Each rubber track of a small robot is driven by a drum that turns round its own motor. The track is 9 mm wide and 1.6 thick, runs on a 23 mm diameter, and has inner lugs 3.6 mm wide and 1.4 high at a pitch of 5.93 along its middle. Measured outward from the drum's inner end, the motor fills 16.4 mm diameter up to 1.3 mm and 16 up to 6.4; its 2 mm shaft runs through and carries two flanged ball bearings, 5 mm across and 1.5 wide. A bonded ring will close the lug openings over the first 2.25 mm. Outboard, from the drum's face at 9 to 12.2, sits a plastic gear that brings in up to 21 mN m, its teeth starting at 9.5; another wheel passes at 12.7. Weight is welcome, as the drum lies below the robot's centre. 400,000 a year.

The motor leaves little wall between itself and the lugs. Zinc die-casts well at about 1 mm, holds a reamed bearing bore, and its weight is wanted here.

The pitch line is 24.6 mm across, so a lug pitch of 5.93 gives 13 openings. They are 4.5 mm wide and about 3.6 long, between bars on a closed barrel, and open toward the inner end. That lets the whole drum draw along its axis without slides; the ring closes them later. The barrel's bore is 17.7 mm at its mouth, about 0.65 clear of the motor, and its wall is 0.9 to 1.2 mm.

A 1.4 mm web joins the barrel to an 8 mm hub with two flats, which take the gear's torque. The hub ends at 11.8, so the outer bearing's 0.5 mm flange still clears the next wheel. The bore is cast small, then drilled and reamed in one pass, so both bearings share an axis. The drum is nickel plated before that: even 0.01 mm of plate a side would close a reamed bore by 0.02, and the bearings, pressed in by only 0.01, would be pinched.

CAD program (CadQuery, mm):

```python
"""Drum."""

import math
import cadquery as cq

DRUM_D = 23
DRUM_W = 9
WINDOWS, WINDOW_W, WINDOW_L, BARREL_D, DRUM_BORE = 13, 4.5, 3.6, 19.6, 17.5
RING_W = (DRUM_W - WINDOW_W) / 2
WEB_T, HUB_D, HUB_FLATS, HUB_END = 1.4, 8, 7, 11.8
BEARING_D = 5
LIGHT_PRESS = 0.01


def slope(length, angle):
    return length * math.tan(math.radians(angle))


def post(d, z0, z1, draft):
    """A round boss or core pin that is d across at z0 and narrows toward z1."""
    length = abs(z1 - z0)
    axis = cq.Vector(0, 0, math.copysign(1, z1 - z0))
    cone = cq.Solid.makeCone(d / 2, d / 2 - slope(length, draft), length, cq.Vector(0, 0, z0), axis)
    return cq.Workplane(obj=cone)


def hub():
    height = HUB_END - DRUM_W
    flats = (
        cq.Workplane("XY", origin=(0, 0, DRUM_W))
        .rect(HUB_FLATS + 0.1, 2 * HUB_D)
        .extrude(height, taper=1)
    )
    return post(HUB_D + 0.1, DRUM_W, HUB_END, draft=1).intersect(flats)


def make_drum():
    """The track's lugs enter its windows; the motor lies inside it."""
    land, barrel = DRUM_W - RING_W, BARREL_D / 2
    top = (WINDOW_L - 0.1) / 2
    bottom = top + slope(WINDOW_W, 1)
    window = (
        cq.Workplane("YZ", origin=(barrel - 0.5, 0, 0))
        .polyline([(-top, land), (-bottom, land - WINDOW_W), (bottom, land - WINDOW_W), (top, land)])
        .close()
        .extrude(3)
    )
    drum = post(DRUM_D, land, land - WINDOW_W, draft=1)
    for i in range(WINDOWS):
        drum = drum.cut(window.rotate((0, 0, 0), (0, 0, 1), i * 360 / WINDOWS))
    drum = (
        drum.union(post(BARREL_D + 0.2, land, 0, draft=1))
        .union(post(DRUM_D, land, DRUM_W, draft=1.5))
        .union(hub())
        .cut(post(DRUM_BORE + 0.2, 0, DRUM_W - WEB_T, draft=1.5))
    )
    drum = (
        drum.edges("%CIRCLE")
        .filter(lambda e: abs(e.Center().z - (DRUM_W - WEB_T)) < 0.01)
        .fillet(0.5)
    )
    bearing = cq.Workplane("XY").circle((BEARING_D - LIGHT_PRESS) / 2).extrude(HUB_END + 1)
    return drum.cut(bearing)


result = make_drum()
```
